On each end of the cart an alarm lamp looks out through a window in a 3 mm steel panel, 82 mm wide. Its bracket, also 3 mm sheet, hangs behind the panel on two M4 x 14 screws with lock nuts 5 mm high.

The screws sit 44 mm apart, centred under the window and 19 mm below its lower edge. I'd like something coloured there, under the screw heads (8 mm across), so that they don't bite into the panel's paint and the window looks finished from below. It mustn't cover any of the window. Lamp and bracket weigh well under a kilogram. Indoor use, wiped down now and then; 120 a year.

The screws limit the thickness: 14 mm less two 3 mm sheets and a 5 mm nut leaves 3 mm, and a thread or so should show beyond the nut. I take 1.5 mm.

The outline follows the window. The plate is 82 mm wide, like the opening, and 38 mm high, twice the 19 mm from the screws to the window's edge. Its top edge therefore lines up with the opening, and the screws sit on its centre line.

Two 4.5 mm holes, 44 mm apart, clear the M4 screws. The corners have a 3 mm radius.

Aluminium 5052 does not rust where a screw head breaks the paint. The plate is laser-cut, tumbled to take off the edge, and painted in its own colour.

CAD program (CadQuery, mm):

```python
"""Lamp plate."""

import cadquery as cq

LAMP_WINDOW = (82, 68)
LAMP_PLATE_H = 38
TAG_T, TAG_PITCH = 1.5, 44
CLEARANCE = {3: 3.2, 4: 4.5, 5: 6, 6: 6.6, 8: 9, 10: 11, 12: 13.5, 16: 17.5}


def pair(pitch, y=0):
    return [(-pitch / 2, y), (pitch / 2, y)]


plate = (
    cq.Workplane("XY")
    .rect(LAMP_WINDOW[0], LAMP_PLATE_H)
    .extrude(TAG_T)
    .edges("|Z")
    .fillet(3)
    .faces(">Z")
    .workplane(origin=(0, 0, TAG_T))
    .pushPoints(pair(TAG_PITCH))
    .hole(CLEARANCE[4])
)

result = plate
```
